This part closes one end of a trolley's box frame and carries a lift's fixed pivot. Heights and widths are in mm from the pivot's axis, on the frame's middle plane.

- Side panels: inner faces at ±85. M8 screws enter from both sides at heights 44, 102, 163.5 and 231.5; the upper two also hold wheel blocks, about 1.5 kN each.
- The panels' folded lower lips reach up to -50; the lower of their tops is at 260.
- Pivot block: four M10 bolts at ±20, ±20. The pivot lies 73 mm from the plate's inner face and pushes up with 5 kN.
- Safety hook: two M8 screws at width -53, heights -28.5 and 3.5.
- Motor's torque post: one M10 bolt at width 0, height 165.
- Cable grommet: 32 mm hole at width 42, height 160.
- Lint-laden air.
- Yearly need: 12.

Eight M8 screws enter through the panels, so the plate needs threads in its edges. At 15 mm thick it leaves 3.5 mm of steel on each side of them. The threads are 18 mm deep.

The outline is 170 × 298 mm: the full width between the panels, from 2 mm above their lower lips to 10 mm below the lower top.

The pivot's 5 kN acts 73 mm away and turns the block with 365 N m. Over bolts 40 mm apart that is 4.6 kN for each of two, light for M10. Their holes are 11 mm.

The cable hole leaves about 3.5 mm to the drilled end of the nearest edge thread, so neither can grow. S235 is laser-cut, then drilled and tapped, in the edges and for the hook. Powder coating keeps out rust; the threads are masked.

CAD program (FreeCAD, mm):

```python
"""Right end plate. x is the width; y is the height above the floor, with the pivot's axis at y = 2550. z = 0 is the inner face."""

import FreeCAD as App
import Part
from FreeCAD import Vector

X, Z = Vector(1, 0, 0), Vector(0, 0, 1)
PITCH = {3: 0.5, 4: 0.7, 5: 0.8, 6: 1, 8: 1.25, 10: 1.5, 12: 1.75, 16: 2}
CLEAR = {3: 3.4, 4: 4.5, 5: 5.5, 6: 6.6, 8: 9, 10: 11, 12: 13.5, 16: 18}
CARRIAGE_Z = (2500, 2870)
CARRIAGE_T = 5
GIRDER_H = 180
GIRDER_Z = CARRIAGE_Z[0] + CARRIAGE_T + GIRDER_H / 2
BUNDLE_D = 28
TORQUE_EYE = (123, -32.5)
PANEL_Y = 90
PANEL_T = 5
INNER_Y = PANEL_Y - PANEL_T
END_T = 15
END_Z = (2502, 2800)
END_SCREW_Z = (2594, 2652)
TROLLEY_WHEEL_D = 125
AXLE_Z, AXLE_Y = GIRDER_Z + GIRDER_H / 2 + TROLLEY_WHEEL_D / 2, 123
BLOCK_BOLTS = 34
HOOK_T = 20
HOOK_Y = (-65.5, -40.5)
HOOK_GAP = 1.5
HOOK_SCREWS = (38, 70)
PIVOT_SCREWS = 20
FEED = (42, 2710)
TOP_Z = 2550
GROMMETS = {"Bundle": (BUNDLE_D + 4, END_T)}


def mid(pair):
    return (pair[0] + pair[1]) / 2


def span(pair):
    return pair[1] - pair[0]


def both(*values):
    return [s * v for v in values for s in (-1, 1)]


def holes(points, along, d, depth):
    return [Part.makeCylinder(d / 2, depth, Vector(*p), along) for p in points]


def taps(points, along, d, depth):
    """Blind threads, drilled three pitches deeper."""
    pitch = PITCH[d]
    core, deep = d - pitch, depth + 3 * pitch
    tips = [Part.makeCone(core / 2, 0, 0.3 * core, Vector(*p) + along * deep, along) for p in points]
    return holes(points, along, d, depth) + holes(points, along, core, deep) + tips


def pierce(points, d):
    """Round holes through the plate."""
    return holes([(x, y, 0) for x, y in points], Z, d, END_T)


HOOK_HEEL = GIRDER_Z - GIRDER_H / 2 - HOOK_GAP - HOOK_T
HOOK_HOLES = [(mid(HOOK_Y), HOOK_HEEL + z) for z in HOOK_SCREWS]

plate = Part.makeBox(2 * INNER_Y, span(END_Z), END_T, Vector(-INNER_Y, END_Z[0], 0))
plate = plate.makeFillet(3, [e for e in plate.Edges if e.BoundBox.ZLength > END_T / 2])

cuts = pierce(HOOK_HOLES, 8)
cuts += pierce([(y, TOP_Z + z) for y in both(PIVOT_SCREWS) for z in both(PIVOT_SCREWS)], CLEAR[10])
cuts += pierce([(TORQUE_EYE[0] - AXLE_Y, AXLE_Z + TORQUE_EYE[1])], CLEAR[10])
cuts += pierce([FEED], GROMMETS["Bundle"][0])
for s in (-1, 1):
    cuts += taps([(s * INNER_Y, z, END_T / 2) for z in (*END_SCREW_Z, *[AXLE_Z + dz for dz in both(BLOCK_BOLTS)])], X * -s, 8, 18)
for tool in cuts:
    plate = plate.cut(tool)

result = plate
Part.show(result)
```
